A spring holds the two rods of a delta robot's forearm on their balls. At each end it hooks into this part, which swings on a pin through the rod.

Datum: the pin's axis, with the spring's line of pull square to it.

- The 4 mm pin stands out on both sides of a 20 mm thick rod end. Two flanged plastic bushes run on it, each pressed into this part. Their bodies are 6.08 mm thick, and they need 26 mm between the part's inner faces.
- The spring's hook is of 3.2 mm wire with a 5 mm inside radius, centred 24.5 mm from the datum.
- Pull: 287 N always, 360 N while the spring is being hooked in.
- It swings 40 degrees either way, and the hook must stay in the middle.
- No rust and no paint that could flake on to goods.
- 1200 a year.

One bent strip does the whole job: an eye at each end and a V between them, whose tip keeps the hook in the middle by itself. It is laser-cut from stainless 304, which needs no paint, then bent. Both eyes are reamed to 6 mm afterwards, in line, because bending would spoil holes finished in the flat.

The strip is 3 × 8 mm. Taking no help from the bushes, half the pull on a 14.5 mm lever bends the tip with 287 / 2 × 14.5 = 2.1 N m. In a straight strip that would be 173 MPa; on the inside of so tight a bend it is 212. At 360 N it is 266, above the 210 or so at which annealed 304 yields, so the tip may take a slight set: to be tested.

The legs stand 32 mm apart outside, which leaves the 26 mm for the bushes. The bends have a 4 mm inside radius. Both edges of the 8 mm strip bear in the hook's 5 mm curve, so it sits steadily.

The part in CadQuery (millimetres):

```python
"""Stirrup. It pivots about Y at the origin; the spring hooks into its tip at +x."""

import math
import cadquery as cq

STIRRUP_T, STIRRUP_W, STIRRUP_SPAN, STIRRUP_REACH, STIRRUP_BEND_R, STIRRUP_SLANT = 3, 8, 32, 24.5, 4, 52
EYE_D = 11
BUSH_D = 6
STIRRUP_OUTER_R = STIRRUP_BEND_R + STIRRUP_T
STIRRUP_APEX = STIRRUP_REACH + STIRRUP_OUTER_R * (1 / math.sin(math.radians(STIRRUP_SLANT)) - 1)
STIRRUP_KNEE = STIRRUP_APEX - STIRRUP_SPAN / 2 / math.tan(math.radians(STIRRUP_SLANT))

half, t = STIRRUP_SPAN / 2, STIRRUP_T
knee, apex = STIRRUP_KNEE - t * math.tan(math.radians(STIRRUP_SLANT / 2)), STIRRUP_APEX - t / math.sin(math.radians(STIRRUP_SLANT))
outside = [(STIRRUP_KNEE, -half), (STIRRUP_APEX, 0), (STIRRUP_KNEE, half)]
inside = [(knee, half - t), (apex, 0), (knee, t - half)]

outer = (
    cq.Workplane("XY")
    .polyline([(-EYE_D, -half), *outside, (-EYE_D, half)])
    .close()
    .extrude(EYE_D, both=True)
    .edges("|Z and (not <X)")
    .fillet(STIRRUP_OUTER_R)
)
inner = (
    cq.Workplane("XY")
    .polyline([(-EYE_D, half - t), *inside, (-EYE_D, t - half)])
    .close()
    .extrude(EYE_D, both=True)
    .edges("|Z and (not <X)")
    .fillet(STIRRUP_BEND_R)
)

strap = cq.Workplane("XZ").center(STIRRUP_REACH, 0).rect(2 * STIRRUP_REACH, STIRRUP_W).extrude(STIRRUP_SPAN, both=True)
bore = cq.Workplane("XZ").circle(BUSH_D / 2).extrude(STIRRUP_SPAN, both=True)
side = cq.Workplane("XZ").circle(EYE_D / 2).extrude(STIRRUP_SPAN, both=True).union(strap).cut(bore)

result = outer.cut(inner).intersect(side)
```
